A coffee machine's moulded base needs a flat plate beneath it to carry the feet and stiffen it. Datum: x = 0 at the column's front (rear positive), y = 0 on the centreline, z = 0 at the base's underside.

- Base bosses, cored for 3.5 mm tapping screws: (-149, ±68), (-50, ±45)
- M4 column screws pass through at x = 25 and 165, y = ±93
- Six stick-on feet, 12.7 across: (-160, ±68), (16, ±80), (183, ±86)
- Weep holes in the base, 6 across: x = 30, 68, 108, 148; y = ±27, ±68; they must drain freely
- Drain nozzle, 15.6 across, 3.5 long: (174, 15)
- Room: y = ±83 and x = -172 in front of x = -80; y = ±86 from there to x = 0; y = ±102 and x = 194 behind
- A hand on the machine bends the base by 12 N·m at x = 0; the base's floor lies 18 above the plate
- Occasional leaks
- 3,000 a year

The plate works as the lower skin of the base. 12 N·m over 18 mm is about 670 N of pull, and across 156 × 1.21 mm of steel that is under 4 MPa. Thin sheet is enough, so I take 1.21 mm galvanised steel, which stands the odd leak, and cut it by laser.

The outline follows the room it has: 156 wide in front, stepping out to 199 behind x = 14, so that the rear feet can stand far apart. Corners are rounded to 4 mm.

Screw holes are 4.2 for the tapping screws and 5 for the M4, which takes up the moulding's tolerance. The weep holes are 12 across, twice the base's own, so drops fall clear instead of creeping between plate and base. The drain gets 24, leaving 4 mm round its nozzle.

The model, in CadQuery:

```python
"""Stiffening plate. Here z = 0 is its underside; its top, at z = PLATE_T, lies against the base's underside, the brief's z = 0."""

import cadquery as cq

PLATE_T = 1.21
M4_LOOSE = 5
ST35_CLEAR = 4.2
COL_W = 204
COL_D = 194
FIX_Y = 93
BOLTS = [(x, y) for x in (25, 165) for y in (FIX_Y, -FIX_Y)]
BASE_W = 171
BASE_X = -175
BASE_SCREWS = [(x, side * y) for x, y in ((-149, 68), (-50, 45)) for side in (1, -1)]  # the front bosses stand by the feet
WEEP_D, WEEPS = 6, [(x, y) for x in (30, 68, 108, 148) for y in (-68, -27, 27, 68)]  # one in each cell between the ribs inside the base
DRAIN_X = 174
DRAIN_Y = 15

front, rear = BASE_W / 2 - 7.5, COL_W / 2 - 2.5
half = [(BASE_X + 5, front), (-8, front), (14, rear), (COL_D - 2, rear)]
part = (
    cq.Workplane("XY")
    .polyline([(x, -y) for x, y in half] + half[::-1])
    .close()
    .extrude(PLATE_T)
    .edges("|Z")
    .fillet(4)
)
for points, d in ((BOLTS, M4_LOOSE), (BASE_SCREWS, ST35_CLEAR), (WEEPS, 2 * WEEP_D), ([(DRAIN_X, DRAIN_Y)], 24)):
    part = part.cut(cq.Workplane("XY").pushPoints(points).circle(d / 2).extrude(PLATE_T))

result = part
```
